At the centre of a mecanum wheel, this piece spaces two pressed plates and ties them to the drive hub. Taking the wheel's middle plane as datum, the plates lie against it at ±4.5 mm. Each has a 40 mm opening and eight holes on a 45.25 mm circle, 4.1 mm wide for M4 except two opposite ones of 4.5 mm, and needs centring and clocking before it is bolted. The hub, 32 mm across, seats 3.4 mm inboard of the datum, with a 13.95 mm pilot and four M4 screws on a 16 mm square. Stall torque is 2.3 N m, and the loads at the tread tilt the wheel with up to 3.5 N m. We build 12,000 wheels a year, for indoor use.

A ring between the plates, a disc at the hub and something light between them suits injection moulding. PA6-GF30 gives the stiffness that the tilting load asks for.

The rim runs from 20.5 to 23.5 mm radius, with eight bosses 8.4 mm wide under the plates' holes. Eight spokes, each 7.2 mm wide with a 1.6 mm rib along either edge, join it to the centre. The web is 3.9 mm thick, from the hub's seat to 0.5 mm past the middle plane. Windows between the spokes save material.

Two hollow pegs on each face, 4.3 mm across and 1.2 mm high, centre and clock a plate. They are too large for its 4.1 mm holes, so it goes on only with its two 4.5 mm holes over them.

The bore is 14.1 mm, a free fit on the pilot. The mould parts on the hub's seat, and walls have 1° of draft from there. Only the pegs, the bore and the holes for the hub's screws are straight, as none is deeper than 3.9 mm.

The part in CadQuery (millimetres):

```python
"""Wheel core."""

import cadquery as cq
from math import hypot, pi, radians, sqrt, tan

CHANNEL = 48
WALL = 2.5
CROSSBAR_L = 264
GRID = 8
LARGE_HOLE = 14  # nominal size of the hub's pilot
PATTERN_R = GRID * sqrt(2)  # the square of 16 on which motors, hubs and wheels are bolted
LEAD_IN = 0.4
RAIL_X = (CROSSBAR_L + CHANNEL) / 2
TRACK = 415
INSIDE = CHANNEL / 2 - WALL
SHAFT_PHASE = 45  # shaft, hub and core against the wheel's plates
WHEEL_AT = TRACK / 2 - RAIL_X  # the wheel's middle plane, from the middle of the chassis rail beside it
M4_CLEAR = 4.3
SHIM_T = 0.5
BEARING_W = 5
FLANGE_T = 1
FLANGE_AT = INSIDE - FLANGE_T
HUB_COLLAR = 9
HUB_NECK = 3
HUB_FLANGE = 10
HUB_FACE = HUB_COLLAR + HUB_NECK + HUB_FLANGE
HUB_PLAY = 0.1  # behind the hub, set with a feeler
HUB_AT = FLANGE_AT + BEARING_W + SHIM_T + HUB_PLAY
CORE_W = 9
CORE_RIM_IN, CORE_RIM_OUT, CORE_BOSS_D = 20.5, 23.5, 8.4
CORE_WEB_D = 31
CORE_FACE = 0.5  # the web's outboard face, under the heads and washers of the hub's screws
CORE_SEAT = HUB_AT + HUB_FACE - WHEEL_AT  # against the hub, inboard of the middle plane; a wheel that is fitted inside out still clears the screws of the chassis rail beside it by 1.9
CORE_BORE = LARGE_HOLE + 0.1
SPOKE_W, SPOKE_RIB, CORE_FILLET = 7.2, 1.6, 1  # a rib along each edge of a spoke rises to the rim
PEG_D, PEG_H, PEG_BORE, PEG_ANGLES = 4.3, 1.2, 2.5, (90, 270)  # two on each face centre and clock a plate, and fit none of its other holes
DRAFT = 1
BOLT_R = 2 * PATTERN_R
PLATE_OPENING = 40


def turned(*corners):
    """The solid of revolution about z through corners (radius, z)."""
    return cq.Workplane("XZ").polyline(corners).close().revolve(360, (0, 0, 0), (0, 1, 0))


def drafted(radius, low, high):
    """The outer side of a round wall of the core, from low to high; a negative radius gives an inner side. The mould parts on the hub's seat."""
    return [(abs(radius - abs(z - CORE_SEAT) * tan(radians(DRAFT))), z) for z in sorted({low, CORE_SEAT, high})]


def core_window():
    """Between the first spoke and the second."""
    x, y = SPOKE_W / 2 / tan(pi / 8), SPOKE_W / 2
    return (
        cq.Sketch()
        .circle(CORE_RIM_IN)
        .circle(CORE_WEB_D / 2, mode="s")
        .polygon([(x, y), (x + CORE_RIM_IN, y), (x + CORE_RIM_IN, y + CORE_RIM_IN), (x, y)], mode="i")
        .reset()
        .vertices()
        .fillet(CORE_FILLET)
    )


side, pegs, bore = CORE_W / 2, [angle - SHAFT_PHASE for angle in PEG_ANGLES], CORE_BORE / 2
tip, peg = side + PEG_H, PEG_D / 2

core = turned((bore + LEAD_IN, CORE_SEAT), (CORE_RIM_IN + LEAD_IN, CORE_SEAT), (CORE_RIM_IN + 2 * LEAD_IN, -side), *drafted(CORE_RIM_OUT, -side, side),
              (PLATE_OPENING / 2, side), (CORE_WEB_D / 2 + LEAD_IN, CORE_FACE), (bore, CORE_FACE), (bore, CORE_SEAT + LEAD_IN))

pockets = (
    cq.Workplane("XY", origin=(0, 0, CORE_FACE))
    .polarArray((CORE_RIM_IN + CORE_WEB_D / 2) / 2, 0, 360, 8)
    .rect(CORE_RIM_IN - CORE_WEB_D / 2, SPOKE_W - 2 * SPOKE_RIB)
    .extrude(CORE_W, taper=-DRAFT)
)
core = core.cut(pockets)

boss = turned((0, -side), *drafted(CORE_BOSS_D / 2, -side, side), (0, side))
core = core.union(cq.Workplane("XY").polarArray(BOLT_R, 0, 360, 8).eachpoint(boss, combine=False))
core = (
    core.edges()
    .filter(lambda e: e.geomType() != "CIRCLE" and abs(hypot(e.positionAt(0.5).x, e.positionAt(0.5).y) - CORE_RIM_OUT) < 0.5)
    .fillet(CORE_FILLET)
)

window = cq.Workplane("XY", origin=(0, 0, CORE_SEAT)).placeSketch(core_window()).extrude(CORE_W, taper=-DRAFT)
for angle in range(0, 360, 45):
    core = core.cut(window.rotate((0, 0, 0), (0, 0, 1), angle))

for angle in range(0, 360, 45):
    if angle in pegs:
        pin = turned((0, -tip), (peg - LEAD_IN, -tip), (peg, LEAD_IN - tip), (peg, tip - LEAD_IN), (peg - LEAD_IN, tip), (0, tip))
        core = core.union(pin.translate((BOLT_R, 0, 0)).rotate((0, 0, 0), (0, 0, 1), angle))
    hole = turned((0, -tip), *drafted(-(PEG_BORE if angle in pegs else M4_CLEAR) / 2, -tip, tip), (0, tip))
    core = core.cut(hole.translate((BOLT_R, 0, 0)).rotate((0, 0, 0), (0, 0, 1), angle))

core = core.cut(cq.Workplane("XY").polarArray(PATTERN_R, 0, 360, 8).circle(M4_CLEAR / 2).extrude(CORE_W, both=True))

result = core
```
